- All lines into a robot arm plug in here, at the rear of its foot. Heights are from the floor, widths from the centreline.
- Seat: a flat face ±77 wide, from 42 to 220 high. Its upper corners are cut from (±77, 192) to (±54, 220).
- Window in the face: ±50 wide, 66 to 186 high. Fittings must lie within it.
- Six M4 threads in the face: ±61 wide, at 58, 124 and 190 high.
- Power socket: cut-out 65 × 35, flange 93 × 43, four M4 screws at 83 × 32.
- Signal socket: M20×1.5, 25 mm hexagon.
- Two user sockets: M16×1.5, 18 mm hexagon.
- Four air fittings: M14×1, 17 mm hexagon.
- One M4 earth screw on bare metal.
- There is no room to hold nuts behind. White outside, IP40, 1,500 a year.

With no room for nuts, every fitting must screw into the plate itself. That sets its thickness: 5 mm gives the M20 and M16 sockets just over three turns of thread, the air fittings five and the M4 screws seven. Aluminium 5052 keeps the plate light. It is gummy, so it needs sharp taps and cutting oil.

It is laser-cut to 152 by 174 mm, with the upper corners cut to follow the seat, and then tapped. The power socket takes the top, centred at 158 mm. The four air fittings stand in a row at 114, 22 mm apart, which leaves 2.4 mm between their hexagons, corner to corner. The earth screw ends that row. The signal and user sockets share the row at 82. All these openings lie inside the window. Six 4.5 mm holes take the fixing screws. White paint covers the outside, and the back is masked where the earth lug needs bare metal.

The model, in CadQuery:

```python
"""Connector plate, drawn lying flat: X is the width from the centreline, Y the height from the floor, and z = 0 the outside."""

import cadquery as cq

CLEAR = {3: 3.4, 4: 4.5, 5: 5.5, 6: 6.6, 8: 9}


def grid(us, vs):
    return [(u, v) for u in us for v in vs]


BOX_SCREWS = grid((-61, 61), (58, 124, 190))
BOX_PLATE = [(68, 52), (68, 188), (48, 210), (-48, 210), (-68, 188), (-68, 52)]
BOX_PLATE_ROUND = 8
BOX_PLATE_THICK = 5
POWER_AT = (0, 158)
POWER_WINDOW = (32.5, 17.5)
POWER_SCREWS = grid((-41.5, 41.5), (-16, 16))
SIGNAL_AT, BOX_SOCKETS, BOX_AIR, EARTH_AT = (-14, 82), [(14, 82), (37, 82)], [(22 * k - 25, 114) for k in range(4)], (-42, 114)


def shifted(spots, centre):
    return [(u + centre[0], v + centre[1]) for u, v in spots]


def make_connector_plate():
    window = (
        cq.Workplane("XY")
        .center(*POWER_AT)
        .rect(2 * POWER_WINDOW[0], 2 * POWER_WINDOW[1])
        .extrude(BOX_PLATE_THICK)
        .edges("|Z")
        .fillet(3)
    )
    return (
        cq.Workplane("XY")
        .polyline(BOX_PLATE)
        .close()
        .offset2D(BOX_PLATE_ROUND, "arc")
        .extrude(BOX_PLATE_THICK)
        .faces(">Z")
        .workplane(origin=(0, 0, 0))
        .pushPoints(BOX_SCREWS)
        .hole(CLEAR[4])
        .pushPoints(shifted(POWER_SCREWS, POWER_AT) + [EARTH_AT])
        .hole(4)
        .pushPoints([SIGNAL_AT])
        .hole(20)
        .pushPoints(BOX_SOCKETS)
        .hole(16)
        .pushPoints(BOX_AIR)
        .hole(14)
        .cut(window)
    )


result = make_connector_plate()
```
